A handle for lifting a flat sieve out of a box; one stands at the middle of each short side.

- It sits on a wooden frame rail 10 mm wide and 10 mm high. The rail's top is the datum. It may be cut up to 2 mm deep there.
- The box wall stands 1 mm from the rail's outer face, so no finger fits between them.
- Above, the shut lid leaves at least 25 mm free.
- The sieve weighs about 0.1 kg and may be lifted with 400 g of herb on it: about 2.5 N per grip, with dry or dusty fingers.
- Stored herb lies beside it, in air at about 60% humidity.
- Yearly need: 3,000, two per sieve.

With the wall 1 mm away, nobody can pinch this grip across the rail. It has to be held by its two ends, along the rail, so those ends get the shape.

They lean out by 10 degrees. The grip is 11.9 mm long at the rail and 14 mm long 6 mm higher up, so fingertips sit under an overhang and don't rely on friction alone. It stands 9 mm high, with its top corners rounded to 3 mm.

The foot goes 2 mm into a housing in the rail and is glued, which locates it and adds glue area. The width is the rail's own 10 mm, so both faces are flush and the housing can be cut straight across.

I use cedar, like the frame. The saw cuts the sloping ends with its blade tilted, and the router rounds the top.

CAD program (FreeCAD, mm):

```python
"""Sieve grip."""

from math import radians, sqrt, tan

import FreeCAD as App
import Part
from FreeCAD import Vector

RAIL = 10
GRIP_L, GRIP_H, GRIP_R = 14, 9, 3
HOUSING, UNDERCUT = 2, 10                   # the grip's ends lean out over the fingertips
GRIP_FOOT = GRIP_L - 2 * (GRIP_H - GRIP_R) * tan(radians(UNDERCUT))

base = GRIP_FOOT / 2 - HOUSING * tan(radians(UNDERCUT))     # half length at the underside
bulge = GRIP_R * (1 - sqrt(0.5))                            # from the sharp corner to the arc's middle


def point(x, z):
    return Vector(x, RAIL / 2, z)


p1 = point(-base, -HOUSING)
p2 = point(base, -HOUSING)
p3 = point(GRIP_L / 2, GRIP_H - GRIP_R)
p4 = point(GRIP_L / 2 - GRIP_R, GRIP_H)
p5 = point(-GRIP_L / 2 + GRIP_R, GRIP_H)
p6 = point(-GRIP_L / 2, GRIP_H - GRIP_R)

outline = Part.Wire([
    Part.LineSegment(p1, p2).toShape(),
    Part.LineSegment(p2, p3).toShape(),
    Part.Arc(p3, point(GRIP_L / 2 - bulge, GRIP_H - bulge), p4).toShape(),
    Part.LineSegment(p4, p5).toShape(),
    Part.Arc(p5, point(-GRIP_L / 2 + bulge, GRIP_H - bulge), p6).toShape(),
    Part.LineSegment(p6, p1).toShape(),
])
grip = Part.Face(outline).extrude(Vector(0, -RAIL, 0))

result = grip
Part.show(result)
```
